This hub joins the output of a SCARA's shoulder gear to the inner arm; 300 a year are needed. Heights count up from the gear's output face. That face belongs to a disc 109.96 mm across, carries an O-ring of 88 mm inside diameter, and has twelve M5 threads on a 100 mm circle, which begin 13 mm below the face. Round it, fixed screw heads 10 mm wide on a 132 mm circle reach up to height 0, and the fixed ring's face lies at -6. The arm's aluminium wall rests at 22.5 in a recess 106 mm wide and 0.5 deep, with a 36 mm bore. Eight M8 screws come down through it on an 88 mm circle, at 45°, 75°, 105° and 135° on each side of the arm's line, and reach height 12. A 6 mm dowel, 28 mm behind the axis, sinks to height 15. The joint passes 390 N m of torque and about 550 N m of tilt, and the gear's grease must stay in.

Two screw circles only 6 mm apart in radius must share one short disc, so I turn it from C45, where M8 holds in 10.5 mm of thread. The tilt pulls the outermost M8 screws with about 3.9 kN each, well below their preload.

A skirt reaches 5 mm down over the gear's disc and centres on it. At 120 mm across it passes the fixed screw heads with 1 mm to spare. The M5 heads sink into 9.5 mm counterbores and clamp 12 mm of steel. The M8 holes lie midway between them, which leaves nearly 5 mm of metal. They are blind, so no grease climbs past the O-ring through them.

On top, a 104 mm seat stands 1.5 mm above the shoulder round it, so the arm touches only there. A 35.96 mm pilot, 5 mm high, centres the arm, and the dowel sets its angle. The outside shows, so it is nickel plated.

The part in CadQuery (millimetres):

```python
"""J1 hub."""

import math
import cadquery as cq


def polar(r, angle, x=0, y=0):
    return x + r * math.cos(math.radians(angle)), y + r * math.sin(math.radians(angle))


def ring(circle, count, start=0, x=0):
    return [polar(circle / 2, start + 360 * k / count, x) for k in range(count)]


def pairs(*spots):
    return [(x, side * y) for x, y in spots for side in (1, -1)]


PITCH = {3: 0.5, 4: 0.7, 5: 0.8, 6: 1.0, 8: 1.25, 16: 2.0}
TAP_DRILL = {3: 2.5, 4: 3.3, 5: 4.2, 6: 5.0, 8: 6.8, 16: 14.0}
CLEAR = {3: 3.4, 4: 4.5, 5: 5.5, 6: 6.6, 8: 9.0}
LEAD_IN = 0.5
PILOT_PLAY = 0.04
DOWEL_D = 6
DOWEL_L = 14
HUB_BOLTS, HUB_DOWEL, HUB_PILOT = pairs(*[polar(44, a) for a in range(45, 136, 30)]), (-28, 0), 36  # four on each side of the arm's line
HUB_SEAT = 106
SEAT_DEPTH = 0.5
HUB_T = 22 + SEAT_DEPTH
GEAR_SPLINE = 110
GEAR_OUT_SCREW = 5
GEAR_OUT_SCREWS = ring(100, 12)
J1_HUB = 120
HUB_FACE = 114
HUB_SKIRT = 5
HUB_GRIP = 12


def drill_depth(size, depth):
    return depth + 2.5 * PITCH[size]


def hub_section(d):
    """From the arm's pilot, down the outside, to the skirt round the gear's disc."""
    pilot, seat, step = (HUB_PILOT - PILOT_PLAY) / 2, HUB_SEAT / 2 - 1, HUB_T - SEAT_DEPTH - 5
    return (
        cq.Workplane("XZ")
        .moveTo(0, HUB_T + 5)
        .lineTo(pilot - 1, HUB_T + 5)
        .line(1, -1)
        .lineTo(pilot, HUB_T)
        .lineTo(seat - LEAD_IN, HUB_T)
        .line(LEAD_IN, -LEAD_IN)
        .lineTo(seat, HUB_T - 1.5)
        .lineTo(HUB_FACE / 2 - LEAD_IN, HUB_T - 1.5)
        .line(LEAD_IN, -LEAD_IN)
        .lineTo(HUB_FACE / 2, step)
        .lineTo(d / 2 - 1, step)
        .line(1, -1)
        .lineTo(d / 2, -HUB_SKIRT + LEAD_IN)
        .line(-LEAD_IN, -LEAD_IN)
        .lineTo(GEAR_SPLINE / 2 + LEAD_IN, -HUB_SKIRT)
        .line(-LEAD_IN, LEAD_IN)
        .lineTo(GEAR_SPLINE / 2, 0)
        .lineTo(0, 0)
        .close()
    )


COUNTERBORE = 9.5  # for M5
d = J1_HUB

top = cq.Workplane("XY", origin=(0, 0, HUB_T))

result = (
    hub_section(d)
    .revolve(360, (0, 0), (0, 1))
    .copyWorkplane(top)
    .pushPoints(GEAR_OUT_SCREWS)
    .cboreHole(CLEAR[GEAR_OUT_SCREW], COUNTERBORE, HUB_T - HUB_GRIP, depth=HUB_T)
    # Blind tapped holes
    .pushPoints(HUB_BOLTS)
    .hole(8, 14)
    .pushPoints(HUB_BOLTS)
    .hole(TAP_DRILL[8], drill_depth(8, 14))
    .pushPoints([HUB_DOWEL])
    .hole(DOWEL_D, DOWEL_L / 2 + 1)
)
```
